- Sits between an upright pump motor and the plastic roof of its sealed housing; centres the motor, holds its shaft seal and carries its heat into the water.
- Datum: motor's front face, on the shaft axis; up is positive.
- Motor: pilot 25.94 mm, 4 mm high; shaft 8 mm, 2,900 rpm; four screw bosses leave 80 mm of free diameter.
- Seal: 8 x 22 x 7 mm, pressed in.
- Roof: shoulder at 5 mm, then a bore of 52.2 to 52.4 mm up to the wet side at 16 mm. Its mouth widens to 53.8 mm.
- O-ring: 48 x 2.5 mm, against that bore.
- Heat to remove: about 45 W.
- Outside: chlorinated or salt water, 2.5 m deep. Inside must stay dry.
- 20,000 a year.

Forty-five watts through a plastic roof would cook the motor, so this piece is aluminium. Its 52 mm top stands 2 mm proud of the roof and gives about 20 cm² of wet face. With an assumed 3,000 W/m²K in moving water, the surface runs some 7 K above the pool.

Pilot bore and seal seat must share one axis. Turning from bar cuts both in the same set-up. Hard anodising could protect the wet face, though salt water remains a life test.

A 62 mm rim, 5 mm thick, fits between motor and roof shoulder and gives the heat a broad way in. The seal goes in from the motor side, against a step, and the motor's pilot stops 0.2 mm below it. The O-ring groove is 48.4 mm across, which leaves 2 mm for a 2.5 mm ring, a squeeze of 20%. A 10 mm bore clears the shaft.

The part in OpenSCAD (millimetres):

```openscad
// Pump head. Centres the pump motor, holds its seal, and leads its heat to the water; z = 0 lies on the motor.

$fn = 192;

SEAL_D = 22;
SEAL_HIGH = 7;
HEAD_PILOT_D = 26;
HEAD_PILOT = 4.2;
HEAD_D = 52;
HEAD_HIGH = 18;
HEAD_RIM_D = 62;
HEAD_RIM = 5;
HEAD_BORE = 10;
HEAD_EDGE = 0.5;
HEAD_LEAD = [0.7, 2];
HEAD_GROOVE_D = 48.4;
HEAD_GROOVE_Z = [8.6, 11.9];

module head() {
    r = HEAD_D / 2;
    rim = HEAD_RIM_D / 2;
    groove = HEAD_GROOVE_D / 2;
    edge = HEAD_EDGE;
    low = HEAD_GROOVE_Z[0];
    high = HEAD_GROOVE_Z[1];
    pilot_r = HEAD_PILOT_D / 2;
    step = HEAD_PILOT;

    outside = [
        [rim - edge, 0], [rim, edge],
        [rim, HEAD_RIM - edge], [rim - edge, HEAD_RIM],
        [r, HEAD_RIM],
        [r, low], [groove, low], [groove, high], [r, high],
        [r, HEAD_HIGH - HEAD_LEAD[1]], [r - HEAD_LEAD[0], HEAD_HIGH]
    ];
    inside = [
        [HEAD_BORE / 2, HEAD_HIGH], [HEAD_BORE / 2, step + SEAL_HIGH],
        [SEAL_D / 2, step + SEAL_HIGH],
        [SEAL_D / 2, step + edge], [SEAL_D / 2 + edge, step],
        [pilot_r, step],
        [pilot_r, edge], [pilot_r + edge, 0]
    ];

    rotate_extrude()
        polygon(concat(outside, inside));
}

head();
```
